Design the arm that carries a rear motor of a quadcopter, left or right; 3,000 are needed a year. Take the motor's axis as datum. The motor has four M3 holes on a 19 mm circle, at 45° to the arm, which runs inward and forward at 40° to the craft's width. Its root is clamped between two flat plates. M3 screws pass through them at 95.4 mm inward and 80.0 forward, at 111.0 and 87.5, and at 111.0 and 118.0; the last is shared with the front arm, which takes the other half of the hole. The opposite arm begins at the centre line, 124 mm inward. A screw of the board stack has its 6.7 mm head flush under the upper plate, 108.8 mm inward and 102.8 forward; the root must leave it free for a key from below.

Full thrust is 18 N upward, and the motor may rise 1 mm at most. Three motor wires in an 8 mm wide sleeve lie along the top. A soft landing guard wraps the outer end and needs backing to about 22 mm beyond the axis. Crashes are normal.

Stiffness decides the section. From the motor to the first screw is 124.5 mm, so a bar 12 mm wide and 6 mm thick in aluminium rises 18 × 124.5³ / (3 × 72,000 × 216) = 0.74 mm. At 5 mm it would rise 1.3 mm and fail. The width also carries the 8 mm sleeve.

At the first screw hole the stress is 18 × 124.5 / 52.8 = 42 MPa, which is low. I still use 7075-T6, since it takes a harder crash than 6061 before it stays bent.

The arm is routed from sheet. All its holes are plain, so the same part turned over fits the other side. At the root a leg about 5 mm wide runs forward to the shared screw and ends in a half hole. It passes inward of the stack screw and clears its head by 0.6 mm. Beyond the motor seat, a nose with a window in it reaches 21.8 mm from the axis and backs the guard.

The part in CadQuery (millimetres):

```python
"""Rear arm, as it lies on the left side. The origin is on the craft's centre line, 124 inward and 95.5 forward of the motor's axis; +x points left, +y rearward, and z = 0 is the underside."""

import math
import cadquery as cq

ARM_T = 6
MOTOR_X, MOTOR_Y = 124, 95.5
SWEEP = {-1: -22, 1: 40}  # front and rear arm, degrees from +x
EAR_REACH = {-1: 103.5, 1: 124.5}  # motor to ear screw
ARM_W = 12
POST_X = 13
STACK_Y = -22.5
STACK_PITCH = 30.5
M3_HOLE = 3.2
ARM_ROOT = {
    -1: [(18.5, -46.7, 1.5), (16.5, -42.5, 1.5), (11.3, -42, 2), (11.3, -33.5, 2), (17, -29, 1.5), (17, -22.6, 0.5), (6, -22.6, 0.5), (6, -40, 2), (0.1, -43, 1), (0.1, -52.2, 1)],
    1: [(19.5, 0, 1.5), (16.5, -2.6, 1.5), (11.3, -3, 2), (11.3, -11.5, 2), (17, -16, 1.5), (17, -22.4, 0.5), (6, -22.4, 0.5), (6, -5, 2), (0.1, -2, 1), (0.1, 8, 1), (9, 13.5, 2), (18, 14.4, 2)]}
MOTOR_PCD, SEAT_R, LOBE_R, SEAT_HOLE = 19, 9, 3.6, 7
BUMPER = [(8, 10, 0), (21.8, 4.6, 1.5)]
BUMPER_WINDOW = [(10.8, 5.6, 1.4), (18.8, 2.4, 1.4)]


def rounded(points):
    """A plate of the arm's thickness through corners (x, y, radius)."""
    corners = []
    for before, (x, y, r), after in zip([points[-1], *points], points, [*points[1:], points[0]]):
        p = cq.Vector(x, y)
        a, b = (cq.Vector(*before[:2]) - p).normalized(), (cq.Vector(*after[:2]) - p).normalized()
        half = math.acos(max(-1, min(1, a.dot(b)))) / 2
        if r and half < 1.565:
            corners.append((p + a * (r / math.tan(half)), p + (a + b).normalized() * (r / math.sin(half) - r), p + b * (r / math.tan(half))))
        else:
            corners.append((p,))
    start = corners[-1][-1]
    outline = cq.Workplane("XY").moveTo(start.x, start.y)
    for corner in corners:
        outline = outline.lineTo(corner[0].x, corner[0].y)
        if len(corner) > 1:
            outline = outline.threePointArc(corner[1], corner[2])
    return outline.close().extrude(ARM_T)


def both_flanks(half):
    """An outline from its half at +y."""
    return [*half, *[(x, -y, r) for x, y, r in reversed(half)]]


def on_arm(end, along, across=0):
    """A point in plan on the left front (-1) or rear (1) arm, from the motor's axis."""
    c, s = math.cos(math.radians(SWEEP[end])), math.sin(math.radians(SWEEP[end]))
    return MOTOR_X + along * c - across * s, end * MOTOR_Y + along * s + across * c


def arm_edge(end, x, across, radius):
    """The corner where an edge of the arm crosses x."""
    x0, y0 = on_arm(end, 0, across * ARM_W / 2)
    return x, y0 + (x - x0) * math.tan(math.radians(SWEEP[end])), radius


def motor_seat():
    """The arm's end about the motor's axis, with a stub of its shank."""
    return (
        cq.Workplane("XY")
        .circle(SEAT_R)
        .extrude(ARM_T)
        .polarArray(MOTOR_PCD / 2, 45, 360, 4)
        .circle(LOBE_R)
        .extrude(ARM_T)
        .moveTo(-10, 0)
        .rect(20, ARM_W)
        .extrude(ARM_T)
        .edges("|Z")
        .edges(cq.selectors.BoxSelector((-12, -SEAT_R, -1), (5, SEAT_R, ARM_T + 1)))
        .fillet(2)
        .union(rounded(both_flanks([(MOTOR_PCD / 2 * math.sqrt(0.5), 7, 0), *BUMPER])))
        .cut(rounded(both_flanks(BUMPER_WINDOW)))
        .moveTo(0, 0)
        .circle(SEAT_HOLE / 2)
        .cutBlind(ARM_T)
        .polarArray(MOTOR_PCD / 2, 45, 360, 4)
        .circle(M3_HOLE / 2)
        .cutBlind(ARM_T)
    )


end = 1

shank = [(*on_arm(end, -15, v * end * ARM_W / 2), 0) for v in (1, -1)]
seat = motor_seat().rotate((0, 0, 0), (0, 0, 1), SWEEP[end]).translate((*on_arm(end, 0), 0))

result = (
    rounded([*shank, arm_edge(end, 24, -end, 0), *ARM_ROOT[end], arm_edge(end, 24, end, 0)])
    .union(seat)
    .pushPoints([on_arm(end, -EAR_REACH[end]), (POST_X, STACK_Y + end * STACK_PITCH), (POST_X, STACK_Y)])  # the third screw is shared by two roots
    .circle(M3_HOLE / 2)
    .cutBlind(ARM_T)
)
```
